The face of a weld controller has rough gaps round its displays and its lamp, and we want a thin cover that hides them and is pleasant to wipe.

It lies in a recess in a plastic bezel: 86.6 x 94.6 mm, corner radius 2.3, 0.5 mm deep. From the recess's middle, these parts stay visible or within reach; all but the displays pass through the cover:

- a bank of thumbwheels, 82 x 24 mm with 2 mm corners, at (0, 0)
- two displays at (±14, 32), each 25 x 19 mm with lit digits of 20 x 14 mm, just below the cover, in one bezel opening of 55 x 21 mm
- a 3 mm lamp at (14, -18), in a 5 mm hole
- a 15 mm push key at (31, -37), in a 16 mm hole

Fingers touch it all through the shift, in a dry workshop. It carries no load. We make 300 controllers a year.

A cover that only hides gaps can be a film. I use self-adhesive PET, 0.5 mm thick, so it fills the recess and ends flush with the bezel, with no edge for fingers to lift. A laser cuts outline and windows together and needs no die.

The outline is 86 x 94 mm, 0.3 mm smaller than the recess on every side, so it drops in without buckling.

Each display has its own window of 22 x 18 mm. That shows all of the digits but covers the rim of the display, and the 6 mm bridge between the windows hides the gap between the two. The lamp's hole is 4 mm, which narrows the bezel's 5 mm hole to a neat ring.

Thumbwheels and key pass through the film, so their openings leave 0.5 mm all round: 83 x 25 mm and 16 mm. Beside the thumbwheels, 1.5 mm of film remains at each edge.

The part in build123d (millimetres):

```python
"""Controller overlay. The keypad film, which masks the gaps round displays and lamp.
The origin lies 1 mm above the recess's middle, so each y here is 1 less than in the brief."""

from build123d import *

OVERLAY_W, OVERLAY_H, OVERLAY_T, OVERLAY_R = 86, 94, 0.5, 2
DISPLAY_PITCH = 28
DISPLAY_V = 31
DISPLAY_WINDOW = (22, 18, 1)
BANK_W = 82
BANK_H = 24
BANK_R = 2
BANK_V = -1
LAMP_AT = (14, -19)
LAMP_D = 3
KEY_AT = (31, -38)
KEY_D = 15
OVERLAY_PLAY = 0.5
BANK_WINDOW = (BANK_W + 2 * OVERLAY_PLAY, BANK_H + 2 * OVERLAY_PLAY, BANK_R + OVERLAY_PLAY)

with BuildPart() as film:
    with BuildSketch():
        with Locations((0, BANK_V)):
            RectangleRounded(OVERLAY_W, OVERLAY_H, OVERLAY_R)
            RectangleRounded(*BANK_WINDOW, mode=Mode.SUBTRACT)
        with Locations((0, DISPLAY_V)), GridLocations(DISPLAY_PITCH, 0, 2, 1):
            RectangleRounded(*DISPLAY_WINDOW, mode=Mode.SUBTRACT)
        with Locations(LAMP_AT):
            Circle(LAMP_D / 2 + OVERLAY_PLAY, mode=Mode.SUBTRACT)
        with Locations(KEY_AT):
            Circle(KEY_D / 2 + OVERLAY_PLAY, mode=Mode.SUBTRACT)
    extrude(amount=OVERLAY_T)

result = film.part
```
